We need the right-hand upright and rail of a bench positioner's frame, 200 a year, for a dusty welding shop. Datum: the bench, directly under the tilt axis; x to the back, y up.

- Ball bearing 47 x 9 mm at (0, 175), pushed in from outside and thrust inward. The cradle's face is 8 mm inboard of the bearing; leave it 5 mm of air.
- Outer face: clamp collar, 96 mm across, on two M8 screws 39 mm from the axis at 60 and 120 degrees. Bracket on M6 screws at (-9.7, 52.8) and (11.2, 34).
- Inner face, joined for good: feet 35 mm square at x = -177.5 and 302.5; cross tube 20 x 60 mm, centred at (-8, 45).
- Socket, 24 mm with flats 21 apart, at (85, 38); 22 mm cable passage at (30, 70).
- Above the axis, a rod sweeps round it, its near side at 66 mm radius.

Load: 470 N down at the bearing, 65 N·m through the collar.

A flat outline with many holes suits laser-cut S235, which also welds well to feet and tube. Welding moves the plate, so the bearing seat and threads are cut afterwards.

The 10 mm thickness comes from the bearing. Its seat is 47.02 mm and 8.5 mm deep, open to the outside, and leaves a 1.5 mm shoulder with a 43 mm hole to take the inward thrust. The cradle then has 6.5 mm of air. The same thickness gives the M8 screws 10 mm of thread.

The upright ends in a 57 mm radius: it backs the whole collar and stays 9 mm inside the sweeping rod. The rail is 52 mm high. Its underside is raised 12 mm between the ends, so that it stands on the feet even on an uneven bench. Where only 40 mm of height is left, both loads together bend it with about 61 N·m, or 23 MPa.

The socket's hole has flats too, so twisting the plug can't turn the socket.

CAD program (CadQuery, mm):

```python
"""Right side plate."""

import math
import cadquery as cq

TILT_HEIGHT = 175  # tilt axis above the bench
EDGE = 0.5  # lead-in chamfer
RING_SLIP = 0.02  # on a bearing seat in the frame, which the outer ring slides into by hand: H7
CUT_PLAY = 0.4  # on a laser-cut hole, round what goes into it
SIDE_T = 10
FRONT, BACK = 195, 320  # the rails' reach from the tilt axis
RAIL_H, RAIL_NOSE = 52, 10
ARCH_H, ARCH_RAMP = 12, 40  # the rails stand on their ends only
UPRIGHT_R, HAUNCH = 57, 48
FOOT = 35
TILT_BEARING = (30, 47, 9)  # 6906
SEAT_DEPTH, SEAT_THROUGH = 8.5, 43  # the bearing seats, and the holes behind them
SOCKET_AT, SOCKET_D, SOCKET_FLATS = (85, 38), 24, 21  # weld return socket; its flats take the twist of the plug
LEAD_AT = (30, 70)
LEAD_HOLE = 22
BOSS_PCD = 78
BOSS_ANGLES = (60, 120)
PENDANT_AT, PENDANT_SLOPE = (354, -81, 117), 48
PENDANT_H = 48
ANGLE_SCREWS = (48, 76)


def polar(r, angle, centre=(0, 0)):
    return centre[0] + r * math.cos(math.radians(angle)), centre[1] + r * math.sin(math.radians(angle))


BOSS_HOLES = [polar(BOSS_PCD / 2, angle) for angle in BOSS_ANGLES]
ANGLE_HOLES = [polar(PENDANT_H + below, PENDANT_SLOPE - 90, PENDANT_AT[1:]) for below in ANGLE_SCREWS]
TILT_SEAT_D = TILT_BEARING[1] + RING_SLIP


def side_outline(way, reach):
    """One side of the outline, from the tilt axis down to the arch."""
    return [(way * y, z) for y, z in ((UPRIGHT_R, TILT_HEIGHT), (UPRIGHT_R, RAIL_H + HAUNCH), (UPRIGHT_R + HAUNCH, RAIL_H), (reach - RAIL_NOSE, RAIL_H),
                                      (reach, RAIL_H - RAIL_NOSE), (reach, 0), (reach - FOOT, 0), (reach - FOOT - ARCH_RAMP, ARCH_H))]


def socket_outline(play=0):
    return cq.Sketch().circle((SOCKET_D + play) / 2).rect(2 * SOCKET_D, SOCKET_FLATS + play, mode="i")


plate = (
    cq.Workplane("XY")
    .polyline(side_outline(1, BACK) + side_outline(-1, FRONT)[::-1])
    .threePointArc((0, TILT_HEIGHT + UPRIGHT_R), (UPRIGHT_R, TILT_HEIGHT))
    .close()
    .extrude(SIDE_T)
)

# bearing seat
plate = (
    plate.faces(">Z").workplane(origin=(0, TILT_HEIGHT, SIDE_T))
    .cboreHole(SEAT_THROUGH, TILT_SEAT_D, SEAT_DEPTH)
    .faces(">Z").edges("%CIRCLE").edges(cq.selectors.RadiusNthSelector(0))
    .chamfer(EDGE)
)

plate = (
    plate.faces(">Z").workplane(origin=(0, TILT_HEIGHT, SIDE_T))
    .pushPoints(BOSS_HOLES).hole(8)
    .faces(">Z").workplane(origin=(0, 0, SIDE_T))
    .pushPoints(ANGLE_HOLES).hole(6)
    .faces(">Z").workplane(origin=(0, 0, SIDE_T))
    .pushPoints([LEAD_AT]).hole(LEAD_HOLE)
)

socket = cq.Workplane("XY", origin=(*SOCKET_AT, 0)).placeSketch(socket_outline(CUT_PLAY)).extrude(SIDE_T)

result = plate.cut(socket)
```
